Join a motor shaft to a wheel that wasn't made for it. The shaft is smooth steel, 1.0 mm across, and ends 6.0 mm from the motor's face. The wheel's nylon hub has a plain 1.6 mm bore with 0.3 mm chamfers, and its inner face sits 1.6 mm from the motor's face.

Your part fills the space between them. It must carry the motor's full 0.23 mN m without slipping, and keep the wheel on when a child tugs it with 3 N, even at 50 °C. A beginner pushes it all together with bare fingers, with no glue, and may want to pull it apart again. It is used dry, indoors. We need 5,000 a year, as cheaply as possible.

The gap is (1.6 - 1.0) / 2 = 0.3 mm all round. A soft tube with a thicker wall fills it and grips both sides by being squeezed, which needs no glue and comes apart again.

Ordinary soft wire insulation in TPE comes in this size, so the part is just a length cut from the reel and needs no mould. It is 1.7 mm outside and 0.9 inside. The 0.4 mm wall is squeezed by a quarter, and the bore already clings to the shaft before the wheel goes on.

The hub covers 6.0 - 1.6 = 4.4 mm of shaft. A 4 mm sleeve starts just past the hub's chamfer and ends at the shaft's tip, so nearly all the shared length grips. The torque asks little of it: 0.23 / 0.5 = 0.46 N at the shaft's surface, spread over 12.6 mm², is 0.04 MPa. The tug asks more, 3 / 12.6 = 0.24 MPa, and soft TPE relaxes when warm, so that grip is to be tested.

The model, in FreeCAD:

```python
"""Drive sleeve."""

import FreeCAD as App
import Part
from FreeCAD import Vector

SLEEVE_D, SLEEVE_BORE, SLEEVE_L = 1.7, 0.9, 4  # wire insulation, its wall squeezed by a quarter between shaft and hub

sleeve = Part.makeCylinder(SLEEVE_D / 2, SLEEVE_L)
bore = Part.makeCylinder(SLEEVE_BORE / 2, SLEEVE_L + 2, Vector(0, 0, -1))

result = sleeve.cut(bore)
Part.show(result)
```
